A speaker in a toy's housing should send its sound out through the grille, not back into the box, and must not buzz against the wall. This part closes the gap between the two.

- Speaker: round rim Ø33, standing 2 mm proud of a 36 mm square flange, 1.5 mm thick. Measure from the flange's front, on the speaker's axis.
- Housing wall: 5.9 mm away at the axis. It leans 0.6°, nearer at the bottom, and from 4.5 mm behind the axis it curves inward with a radius of 27.4 mm.
- The open grille holes, up to Ø2, have their centres within 14.9 mm of the axis.
- Assembly: the speaker, with this part on it, is lowered past the wall's upper edge, where the wall is up to 6.3 mm away. It must not catch there.
- It stays on by itself during assembly and can't turn once it is fitted.
- Indoor use; 50,000 a year.

Silicone, pressed in a mould, is soft enough to seal against a curved wall with little force. The bore is 31.35 mm, 5% under the speaker's rim, so the boot grips by its own stretch.

The wall is 2 mm thick round the rim, then tapers to a lip of 0.8 mm that gives easily. At the rear the housing's curve cuts the taper short: there the boot is only 2.5 to 3.5 mm high and its end up to 1.8 mm thick. That is stiffer, but the squeeze there, about 0.3 mm, is at most an eighth of its height. The lip's end is cut so that, stretched on the rim, it follows the housing's wall, lean and curve included, but 0.15 to 0.3 mm beyond it. That is all the squeeze there is. The wall's lean provides it: at the upper edge the boot, on its speaker, just passes without a squeeze, and it is pressed bit by bit on the way down.

Since the end is shaped for one position, the boot must not turn. A tab 10 mm wide hooks over the front edge of the square flange and sets the angle. The flange's other edges are alike, so the fitter has to pick the right one.

Tab and lip are placed for the stretched boot, since on the rim they move out by up to 0.8 mm. The hook's inner face is moulded 17.2 mm from the axis, and comes to lie against the flange's edge at 18 mm. Moulded at 18 mm, it would stand 0.8 mm clear and let the boot turn about 7° either way. That would take the lip up to 0.4 mm off the wall's shape, more than the squeeze makes up.

At the rear the stretch pushes the lip into the housing's curve. An end cut to the wall where it stands would be squeezed by about 0.3 mm more there, and would rub by about 0.1 mm at the wall's upper edge. So the wall's shape is cut into the lip 0.8 mm further forward, which lowers the rear and fades out to where the curve begins. Silicone keeps its volume, so the stretched boot is also about 2% shorter, which is about 0.1 mm along the flat of the wall. The whole end is moulded 0.1 mm higher to make up for that; the rear still ends about 0.3 mm lower than the plain cut would leave it. The stretch takes the 0.1 mm back: the lip's highest point, 6.4 mm as moulded, comes down to just under 6.3 mm and passes the upper edge.

The part in build123d (millimetres):

```python
"""Right boot. Grips the speaker's rim, clocked by a tab at the flange's front edge; it tapers to a narrow lip, which follows the shell and seals round the grille"""

from functools import cache
from math import radians, tan
from build123d import *

HALF = 45
FRONT = -37
BACK = 62
FRONT_R = 22
BACK_R = 30
BOTTOM_R = 13
WALL, FLOOR, DRAFT = 2.2, 2.8, 0.6  # wall, inside of the floor, draft of deep faces
SEAM_HIGH = 69.5
LIP_HEIGHT = 2
SPEAKER_X = 35
SPEAKER_Y = 27.5
SPEAKER_Z = 29.5
SPEAKER_SIZE = 36
SPEAKER_FLANGE = 1.5
SPEAKER_RIM = 33
BOOT_WALL, BOOT_LIP, BOOT_STRETCH, BOOT_TAB = 2, 0.8, 0.05, (1.4, 10)
BOOT_SQUEEZE = 0.25  # no more than the wall's draft gives: the boot, on its speaker, passes the shell's rim freely, and is squeezed bit by bit as it goes down
BOOT_SPREAD, BOOT_SHRINK = 0.8, 0.1  # stretched on the speaker's rim, tab and lip move out by the first, and the lip's end sinks by the second
UP = (Align.CENTER, Align.CENTER, Align.MIN)


def turned(*profile):
    """A round part from its (radius, height) outline."""
    with BuildPart() as part:
        with BuildSketch(Plane.XZ):
            Polygon(*profile, align=None)
        revolve(axis=Axis.Z)
    return part.part


def plan(inset):
    """The body's outline seen from above."""
    with BuildSketch() as outline:
        with Locations((0, (FRONT + BACK) / 2)):
            Rectangle(2 * (HALF - inset), BACK - FRONT - 2 * inset)
        fillet(outline.vertices().group_by(Axis.Y)[0], FRONT_R - inset)
        fillet(outline.vertices().group_by(Axis.Y)[-1], BACK_R - inset)
    return outline.sketch


@cache
def base_room(grow=0.0):
    """The room inside the lower shell, or one so much wider."""
    rim = SEAM_HIGH + LIP_HEIGHT
    with BuildPart() as room:
        extrude(Plane.XY.offset(rim + 5) * plan(WALL - grow - 5 * tan(radians(DRAFT))), rim + 5 - FLOOR, dir=(0, 0, -1), taper=DRAFT)
        fillet(room.edges().group_by(Axis.Z)[0], BOTTOM_R - 2.5)
    return room.part


OUTWARD = Plane((0, 0, 0), (0, 1, 0), (1, 0, 0)).location
BOOTS = [Location((0, SPEAKER_Y, SPEAKER_Z), (0, turn, 0)) * Pos(SPEAKER_X + SPEAKER_FLANGE) * OUTWARD for turn in (180, 0)]

bore, edge = SPEAKER_RIM / 2 * (1 - BOOT_STRETCH), SPEAKER_SIZE / 2 - BOOT_SPREAD  # the stretch brings the hook out to the flange's edge
with BuildPart() as boot:
    add(turned((0, 0), (bore + BOOT_WALL, 0), (bore + BOOT_WALL, 2), (bore + BOOT_LIP, 5.5), (bore + BOOT_LIP, 10), (0, 10)))
    with Locations((-edge - BOOT_TAB[0], 0)):
        Box(4, BOOT_TAB[1], BOOT_TAB[0], align=(Align.MIN, Align.CENTER, Align.MIN))
        Box(*BOOT_TAB, SPEAKER_FLANGE, align=(Align.MIN, Align.CENTER, Align.MAX))
    Cylinder(bore, 10, align=UP, mode=Mode.SUBTRACT)
    # The lip's end is cut to the wall as it meets it when stretched: further back at the rear, and lower
    add(Plane(BOOTS[1] * Pos(BOOT_SPREAD, 0, -BOOT_SHRINK)).to_local_coords(base_room(BOOT_SQUEEZE)), mode=Mode.INTERSECT)

result = boot.part
```
